- Closes the rear of a crawler's welded steel chassis tub and carries its two track gearboxes.
- Datum: the machine's centreline and the tub's underside.
- The tub is 356 mm wide and 184 high outside, with 5 mm walls.
- Each gearbox takes four M10 bolts from behind, 130 and 220 mm from the centreline, 30 and 150 mm up. Its foot face spans 120 to 230 mm out.
- Two 10 mm webs back each overhanging end, 55 and 125 mm up, reaching 234 mm out.
- Four conduits pass between the gearboxes in M20 × 1.5 glands with 24 mm hexagons.
- Each track pulls its sprocket forward with up to 6 kN, 205 mm outboard of the gearbox's middle.
- The tracks begin 290 mm from the centreline.
- Slurry and rain. 120 a year.

The sprocket's pull levers each gearbox about its feet. The outer pair presses with 6 × 250 / 90 = 16.7 kN, and the inner pair of bolts is pulled with 10.7 kN, or 5.3 kN each. That is 92 MPa in an M10 bolt.

I use 10 mm S235 plate, laser-cut and welded to the tub. The webs take the outer feet's thrust; without them the overhang would bend at about 230 MPa, its yield. The plate is 476 mm wide, 8 mm past each gearbox, and as high as the tub.

The inner bolts end inside the tub, where a nut would be hard to hold, so all eight holes are tapped M10 through the full thickness. They are drilled and tapped after welding, because weld shrinkage would otherwise shift the gearboxes. The gland holes, tapped M20 × 1.5, sit in two rows, 40 mm apart across and 35 mm in height, which leaves at least 7 mm between hexagons, corner to corner. Corners are rounded to 8 mm, and powder coat goes on last, with all twelve threads plugged and the faces under the gearboxes' feet masked: coat would clog the threads, and under the feet it would creep and slacken the bolts. The bare faces are greased just before the gearboxes go on, since slurry and rain would otherwise creep in and rust them.

The part in build123d (millimetres):

```python
"""Rear plate. x runs left from the machine's centreline, y up from the floor, 96 mm below the tub's underside, and z forward from the gearboxes' feet."""

from build123d import *

SIDES = (-1, 1)  # right, left
SLAB = 10
AXLE_Z = 186
GEAR_Y = 175
GEAR_HALF = 55
FEET = [(y, z) for y in (-45, 45) for z in (-60, 60)]
TUB_Z = 96
STEP_Z = 280
REAR_HALF = GEAR_Y + GEAR_HALF + 8
GLANDS = [(y, z) for y in (20, -20) for z in (220, 185)]


def outline(points):
    """A flat outline; a third number rounds that corner."""
    with BuildSketch() as flat:
        Polygon(*[p[:2] for p in points], align=None)
        for x, y, r in (p for p in points if len(p) == 3):
            fillet(flat.vertices().sort_by_distance((x, y, 0))[0], r)
    return flat.sketch


def flat_plate(points, thickness, *holes):
    """A cut plate; each set of holes is (places, diameter)."""
    with BuildPart() as part:
        with BuildSketch():
            add(outline(points))
            for places, d in holes:
                with Locations(*places):
                    Circle(d / 2, mode=Mode.SUBTRACT)
        extrude(amount=thickness)
    return part.part


def oblong(x, y, r=None):
    return [(*p, r) if r else p for p in ((x[0], y[0]), (x[1], y[0]), (x[1], y[1]), (x[0], y[1]))]


GEARBOX_BOLTS = [(s * GEAR_Y + y, AXLE_Z + z) for s in SIDES for y, z in FEET]

result = flat_plate(oblong((-REAR_HALF, REAR_HALF), (TUB_Z, STEP_Z), 8), SLAB, (GEARBOX_BOLTS, 10), (GLANDS, 20))
```
